- The front cabinet of a laser cutter has two doors in one wide opening. One of these bars runs below the opening and one above it, and they hold the door pivots.
- Datum: x from the cabinet's middle, y inward from the door face, z from the floor.
- Cabinet front: 2 mm sheet, inner face at y 2, flat between x -905 and 905. The opening spans z 240.2 to 658.8.
- Pivots: M8 screws with 12 of thread, a head 8 high and a 6 mm point on which the door turns. Their axes are at x ±885, y 14.
- Cabinet floor: top at z 217. Deck: underside at z 694. Both have 15 mm holes in line with the pivots, through which the screws go in.
- A centre post, and below the doors two stay brackets at x ±760, meet the bars at y 27.
- Each door weighs about 8 kg (estimate), with its middle 435 from the pivots, which are about 415 apart.
- Indoors, dusty. 600 a year.

Below the opening only 25 of 2 mm sheet is left, too weak to carry doors and too thin for an M8 thread. A flat bar behind it solves both: S235, 25 x 12, sawn to 1810 so that it covers the whole flat part of the front.

The depth of 25 fills the space from the sheet to the centre post, which is welded to the bar's rear face. The height of 12 gives the pivot's thread its full length. Below the doors, 12 of bar and 8 of screw head take 20 of the 23.2 above the cabinet floor.

Two M8 threads go right through, 20 from each end. They leave 8 of steel in front and 9 behind. A hanging door pulls sideways on its pivots with 8 x 9.81 x 435 / 415 = 82 N, which is little for an M8.

Because the threads go through, a screw can enter from either side, and one piece serves above and below. It is welded in and powder-coated with the cabinet.

The part in OpenSCAD (millimetres):

```openscad
// Door bar. x and y are the cabinet's; z is from the bar's underside, which lies 228.2 above the floor for the lower bar and 658.8 for the upper.

$fn = 96;

skin_x = 1025;  // half the cabinet's width
sheet = 2;  // thickness of the cabinet's front
front_r = 120;
door_pivot = [885, 14];
door_bar = [25, 12];
pivot_d = 8;
eps = 0.1;

module pivot_holes() {
    for (x = [-door_pivot[0], door_pivot[0]])
        translate([x, door_pivot[1], -eps])
            cylinder(d = pivot_d, h = door_bar[1] + 2 * eps);
}

module bar() {
    half = skin_x - front_r;
    difference() {
        translate([-half, sheet, 0])
            cube([2 * half, door_bar[0], door_bar[1]]);
        pivot_holes();
    }
}

bar();
```
